Inside a robot joint, one piece must hold the motor's stator, the rotor's rear bearing and a brake in line with the reducer, all measured backward from the reducer's flange face. The reducer's flange is 147 mm across with twelve M5 screws on a 132 mm circle, and its body, 115 mm, reaches back 32.5 mm; the stator, 100 × 26 mm, begins at 44 mm with 95 mm windings that end at 78 mm, the bearing's outer ring, 37 × 7 mm, begins at 82 mm and must find its own depth, and the brake, three M3 screws on a 90 mm circle, seats at 91 mm. The joint housing has a ring bored 121.06 mm whose face lies at 4 mm and which takes the M5 screws and a 3 mm locating pin on their circle; behind 50 mm a harness needs 18 mm beside the housing's 145 mm bore, and three motor leads with their MR60 plug must get out rearward, where the brake has a notch for the leads, 17 mm wide and open to its rim. The pin stands midway between two M5 screws; counted from it anticlockwise, as seen from the reducer, one brake screw is at 75° and the notch at 105°. Sixty a year.

Everything here is concentric, so it is turned from 6061-T6 bar in two chuckings. Aluminium also leads the stator's heat out to the housing.

A 4 mm flange, 147 mm across, is clamped between reducer and housing by the twelve M5 screws. A 3.1 mm hole takes the pin. Behind it the bore is 115.02 mm for the reducer's body, then 100.04 mm for the stator, which is bonded against a shoulder at 70 mm. Past the shoulder, 97 mm clears the windings.

The outside is 121 mm in the housing's ring, then tapers to 106 mm. That keeps the wall near 3 mm and leaves 19.5 mm for the harness.

The end wall is 9 mm thick. Its bearing seat is 37.04 mm, for glue, and runs 0.8 mm deeper than the ring. The ring is bonded where it comes to lie, so the shaft is not forced along its axis. Three M3 threads hold the brake, and a milled slot of 23 × 9.5 mm lets the leads out.

The model, in FreeCAD:

```python
"""Large motor sleeve."""

import math
import FreeCAD as App
import Part
from FreeCAD import Vector

sleeve, lip = 121, 4
od, pcd, screw, body, depth, in_z = 147, 132, 5, 115, 32.5, -39.5
stator, stack, gap_d, rim = 100, 26, 75, 2.5
wall_z, brake_pcd = -82, 90
race, width = 37, 7
slot = (23, 9.5)
GEAR_SCREWS = 12
BOND = 0.04
LEAD_IN = 0.5
END_ROOM = 0.8  # behind the rotor's rear bearing: the reducer alone locates the shaft
PIN_HOLE = 3.1
PIN_ANGLE = 15
BRAKE_ANGLE = 90
LEAD_ANGLE = 120
rotor_z = in_z - 2.5
stack_z = rotor_z - 2
brake_z = wall_z - width - 2
lead_r = (stator / 2 - rim + gap_d / 2 + 1.3) / 2
slot_r = lead_r - 1
CLEAR = {3: 3.4, 4: 4.5, 5: 5.5, 6: 6.6, 8: 9, 10: 11, 12: 13.5}
UP = Vector(0, 0, 1)


def outline(corners):
    """Half section of a round piece from its corners (diameter, z), or (diameter, z, chamfer)."""
    points, result = [Vector(c[0] / 2, 0, c[1]) for c in corners], []
    for k, (corner, p) in enumerate(zip(corners, points)):
        neighbours = points[k - 1], points[(k + 1) % len(points)]
        result += [p + (q - p).normalize() * corner[2] for q in neighbours] if len(corner) > 2 else [p]
    return result


def turned(corners):
    points = outline(corners)
    section = Part.Face(Part.makePolygon(points + points[:1]))
    return section.revolve(Vector(0, 0, 0), UP, 360)


def circle(pcd, count, z=0, start=0):
    """Places on a bolt circle."""
    angles = [math.radians(start + 360 * k / count) for k in range(count)]
    return [Vector(pcd / 2 * math.cos(a), pcd / 2 * math.sin(a), z) for a in angles]


def sleeve_section():
    stator_back, seat = stack_z - stack, wall_z - width - END_ROOM
    tail = stator + 6
    return [(body + 0.02, 0, LEAD_IN), (body + 0.02, -depth - 1),
            (stator + BOND, -depth - 1, LEAD_IN), (stator + BOND, stator_back),
            (stator - 2 * rim + 2, stator_back), (stator - 2 * rim + 2, wall_z),
            (race + BOND, wall_z, LEAD_IN), (race + BOND, seat),
            (race - 3, seat), (race - 3, brake_z),
            (tail, brake_z, 1), (tail, -depth - 4 - (sleeve - tail) / 2),
            (sleeve, -depth - 4), (sleeve, -lip), (od, -lip), (od, 0)]


def make_slot():
    half, r = (slot[0] - slot[1]) / 2, slot[1] / 2
    a, b = Vector(slot_r + r, -half, brake_z), Vector(slot_r + r, half, brake_z)
    c, d = Vector(slot_r - r, half, brake_z), Vector(slot_r - r, -half, brake_z)
    wire = Part.Wire([
        Part.LineSegment(a, b).toShape(),
        Part.Arc(b, Vector(slot_r, half + r, brake_z), c).toShape(),
        Part.LineSegment(c, d).toShape(),
        Part.Arc(d, Vector(slot_r, -half - r, brake_z), a).toShape(),
    ])
    cutter = Part.Face(wire).extrude(Vector(0, 0, wall_z - brake_z))
    return cutter.rotated(Vector(0, 0, 0), UP, LEAD_ANGLE)


def make_motor_sleeve():
    cutters = [Part.makeCylinder(CLEAR[screw] / 2, lip, p) for p in circle(pcd, GEAR_SCREWS, -lip)]
    cutters += [Part.makeCylinder(3 / 2, wall_z - brake_z, p) for p in circle(brake_pcd, 3, brake_z, BRAKE_ANGLE)]
    cutters += [Part.makeCylinder(PIN_HOLE / 2, lip, p) for p in circle(pcd, 1, -lip, PIN_ANGLE)]
    cutters.append(make_slot())
    return turned(sleeve_section()).cut(cutters)


result = make_motor_sleeve()
Part.show(result)
```
